The carriage of a manual wafer probe station floats while the operator presses an air valve. This part is what the hand holds. Origin: carriage's vertical axis, height of the valve's axis; x right, y back, z up.

- Mounting: deck's flank at x 60, with M4 threads at y -40 and -29, and 4 mm dowels, 5 mm proud, at y -64 and -50; all at z 6.
- Valve: cartridge 10 mm across, 42 mm long, with M12 x 1 at its mouth, 8 mm long. Mouth at x 100, y -118, facing left. Ports 20 and 33 mm deep; O-rings at 15, 26.5 and 38.5 mm.
- Air: 0.6 MPa, through two M5 hose fittings at the rear.
- Force: 150 N along y, if someone drags the braked stage.
- Room: rail stops pass below at z -30. A slide passes over the flank at z 14.5. A bracket begins at y -19.
- Number: 60 a year.

A hand grip, a valve seat and two air passages are needed in one piece, so it is milled from a block of aluminium 6061-T6 and black anodised.

- **Grip:** 48 mm wide and 41 mm high. It ends at z -28, 2 mm over the rail stops; the top at z 13 stays 1.5 mm under the slide.
- **Flange:** 8 mm thick beside the body, where a driver reaches both screws from the right. The dowels take the hand's force in shear.
- **Screws:** 150 N at the grip's middle, 64 mm from the flank, makes 9.6 N m. When pushed back, the flange tips on its rear edge, 17 and 6 mm from the screws. The farther one takes 9,600 x 17 / (17² + 6²) = 500 N, little for M4.
- **Valve bore:** a 20° lead-in narrows from 10.8 to 10 mm ahead of the first O-ring's place, so the rings aren't cut on entry.
- **Air:** two straight 2.5 mm drillings from the rear face meet the ports, so no cross holes need plugs.

The model, in CadQuery:

```python
"""Stage handle. About the carriage's vertical axis, at the height of the valve's axis."""

from math import radians, tan
import cadquery as cq

METRIC = {2: (0.4, 2.4, 3.8, 4.3, 1.5), 3: (0.5, 3.4, 5.5, 6.2, 2.5), 4: (0.7, 4.5, 7, 8, 3), 5: (0.8, 5.5, 8.5, 9.5, 4),
          6: (1, 6.6, 10, 11, 5), 8: (1.25, 9, 13, 14.5, 6), 10: (1.5, 11, 16, 18, 8), 12: (1.75, 13.5, 18, 20, 10)}
SLIP = 0.02  # clearance of the dowel holes, on the diameter
DOWEL = (4, 12)
DOWEL_PROUD = 5
DOWEL_HOLE = (DOWEL[0] + SLIP, DOWEL_PROUD + 1.5)
LEAD_IN_W, LEAD_IN_ANGLE = 0.4, 20  # the cone over which O-rings enter a bore, to ISO 3601-2
LEAD_IN_L = LEAD_IN_W / tan(radians(LEAD_IN_ANGLE))
STAGE_HALF = 60
FLANGE_T, FLANGE_SCREWS_Y, FLANGE_DOWELS_Y, FLANGE_SCREWS_Z = 8, (-40, -29), (-64, -50), 118
HANDLE_Z = 112
HANDLE_REAR = -52
HANDLE_PORTS_X = (120, 133)
BUTTON_X = 100
BUTTON_Y = -118
BUTTON_VALVE_D = 10
BUTTON_VALVE_L = 42
BUTTON_THREAD = (12, 1, 8)
BUTTON_TAPPED = BUTTON_THREAD[2] + 1.5
PORT_THREAD = 5.5
RISER_D = 2.5


def prism(outline, bottom, top):
    """Extrudes an outline along Z. Corners are (x, y); a third number rounds the corner."""
    body = (
        cq.Workplane("XY", origin=(0, 0, bottom))
        .polyline([corner[:2] for corner in outline])
        .close()
        .extrude(top - bottom)
    )
    for x, y, r in (corner for corner in outline if corner[2:]):
        body = body.edges(cq.selectors.NearestToPointSelector((x, y, (bottom + top) / 2))).fillet(r)
    return body


def core(m, pitch):
    return round(m - pitch + 0.01, 1)


flange, left, right, front, nose, top = STAGE_HALF + FLANGE_T, 80, 148, -99, -150, 13
body = prism([(STAGE_HALF, -23), (STAGE_HALF, -73), (left, -73, 5.5), (left, front, 1), (BUTTON_X, front, 5.5), (BUTTON_X, nose, 16), (right, nose, 16),
              (right, HANDLE_REAR, 3), (flange, HANDLE_REAR, 5.5), (flange, -23)], -14, top)
grip = prism([(BUTTON_X, front - 8, 3), (BUTTON_X, nose, 16), (right, nose, 16), (right, front - 8, 3)], -28, -14)

flange_face = cq.Workplane("YZ", origin=(STAGE_HALF, 0, FLANGE_SCREWS_Z - HANDLE_Z))
screws = flange_face.pushPoints([(y, 0) for y in FLANGE_SCREWS_Y]).circle(METRIC[4][1] / 2).extrude(FLANGE_T)
dowels = flange_face.pushPoints([(y, 0) for y in FLANGE_DOWELS_Y]).circle(DOWEL_HOLE[0] / 2).extrude(DOWEL_HOLE[1])

# Blind threads: the core hole runs three pitches further.
thread_d, thread_pitch = BUTTON_THREAD[:2]
core_end = BUTTON_TAPPED + 3 * thread_pitch
button_bore = (
    cq.Workplane("XY", origin=(BUTTON_X, BUTTON_Y, 0))
    .polyline([
        (0, 0),
        (0, thread_d / 2),
        (BUTTON_TAPPED, thread_d / 2),
        (BUTTON_TAPPED, core(thread_d, thread_pitch) / 2),
        (core_end, core(thread_d, thread_pitch) / 2),
        (core_end, BUTTON_VALVE_D / 2 + LEAD_IN_W),
        (core_end + LEAD_IN_L, BUTTON_VALVE_D / 2),
        (BUTTON_VALVE_L + 1, BUTTON_VALVE_D / 2),
        (BUTTON_VALVE_L + 1, 0),
    ])
    .close()
    .revolve(360, (0, 0, 0), (1, 0, 0))
)

result = body.union(grip).cut(screws).cut(dowels).cut(button_bore)

# air in and out
ports = cq.Workplane("XZ", origin=(0, HANDLE_REAR, 0)).pushPoints([(x, 0) for x in HANDLE_PORTS_X])
port_pitch = METRIC[5][0]
for d, depth in (
    (RISER_D, HANDLE_REAR - BUTTON_Y),
    (core(5, port_pitch), PORT_THREAD + 3 * port_pitch),
    (5, PORT_THREAD),
):
    result = result.cut(ports.circle(d / 2).extrude(depth))
```
